- Encloses the brush gear at the back of a small DC motor, and must lift off without disturbing any wire.
- Datum: flat back of the rear casting, square to the shaft axis; depths run forward.
- Casting: round seat 64.7 across from depth 21.7 to 25.2, then a wider ring 71.5 across. Two M3 threads in the back, level, 17.8 either side of the axis.
- Brush sleeves span 63 across when the cover goes on; their ends are round, 9 across.
- Two brush caps, up to 15.2 across, pass through level at depth 13.2. They reach radius 37 and are gripped by fingers, so stay within radius 35.
- A terminal plate stands 2.3 out of the back: an arc at mean radius 22, 9 wide, spanning 142° about the top, corners rounded 0.8. A rim 0.8 wider lies 0.2 below the datum.
- No gap may pass a 2.5 mm probe. Workshop dust, 85 °C.
- 6,000 a year.

The cover carries no load beyond knocks, so 0.8 mm DC01 sheet is enough. A cup 66.6 mm across and 25.6 mm deep needs a blank of roughly √(66² + 4 × 66 × 25) = 105 mm. That is a draw ratio of 1.6, within reach of one draw. The outer edge has a 6.5 mm radius.

The rims of the brush sleeves' ends reach radius √(31.5² + 4.5²) = 31.8 mm. The 65 mm bore slides over them with 0.7 mm to spare each side and locates on the casting's seat with 0.3 mm play. The mouth stops 0.4 mm short of the ring, so the back, not the rim, takes the screws' clamp.

The window follows the terminal plate with 0.3 mm all round. The plate's rim lies behind that gap. Two 16.5 mm side holes clear the caps by about 0.7 mm, so brushes can be changed with the cover on. Two 3.4 mm holes take the screws.

The model, in build123d:

```python
"""Cover. It carries no wire: the terminal plate stands through its window.

Z = 0 is the outside of the cover's back, 0.8 behind the casting's back; Z points backward and Y up.
BARREL_Z, RING_Z, BRUSH_Z and BACK_Z count backward from the motor's front mounting face.
"""

from build123d import *

M3_CLEAR = 3.4
BARREL_Z, BARREL_L = 11.5, 64.5
COVER_BORE, COVER_T, COVER_R, BACK_Z = 65, 0.8, 6.5, 107
COVER_GAP = 0.4
CAP_HOLE_D = 16.5
WINDOW_PLAY = 0.3  # round the terminal plate
COVER_SCREW_R = 17.8
RING_Z = BARREL_Z + BARREL_L
RING_L = 5
BRUSH_Z = 93
STUD_R = 22
PLATE_W = 9
PLATE_R = 0.8
PLATE_SPAN = 142
DOWN = (Align.CENTER, Align.CENTER, Align.MAX)


def sector(inner, outer, span):
    """A part of a ring, centred on +X."""
    with BuildSketch() as face:
        with BuildLine():
            arcs = [CenterArc((0, 0), radius, -span / 2, span) for radius in (outer, inner)]
            for end in (0, 1):
                Line(arcs[0] @ end, arcs[1] @ end)
        make_face()
    return face.sketch


def plate_outline(margin=0.0):
    """The terminal plate's arc, grown by a margin all round."""
    with BuildSketch() as arc:
        add(sector(STUD_R - PLATE_W / 2, STUD_R + PLATE_W / 2, PLATE_SPAN), rotation=90)
        fillet(arc.vertices(), PLATE_R)
        if margin:
            offset(amount=margin)
    return arc.sketch


with BuildPart() as cover:
    Cylinder(COVER_BORE / 2 + COVER_T, BACK_Z - RING_Z - RING_L - COVER_GAP, align=DOWN, rotation=(0, 0, -90))
    fillet(cover.edges().sort_by(Axis.Z)[-1], COVER_R)
    offset(amount=-COVER_T, openings=cover.faces().sort_by(Axis.Z)[0])
    with BuildSketch():
        add(plate_outline(WINDOW_PLAY))
        with PolarLocations(COVER_SCREW_R, 2):
            Circle(M3_CLEAR / 2)
    extrude(amount=-2 * COVER_T, mode=Mode.SUBTRACT)
    with Locations(Plane((0, 0, BRUSH_Z - BACK_Z), z_dir=(1, 0, 0))):
        Hole(CAP_HOLE_D / 2)

result = cover.part
```
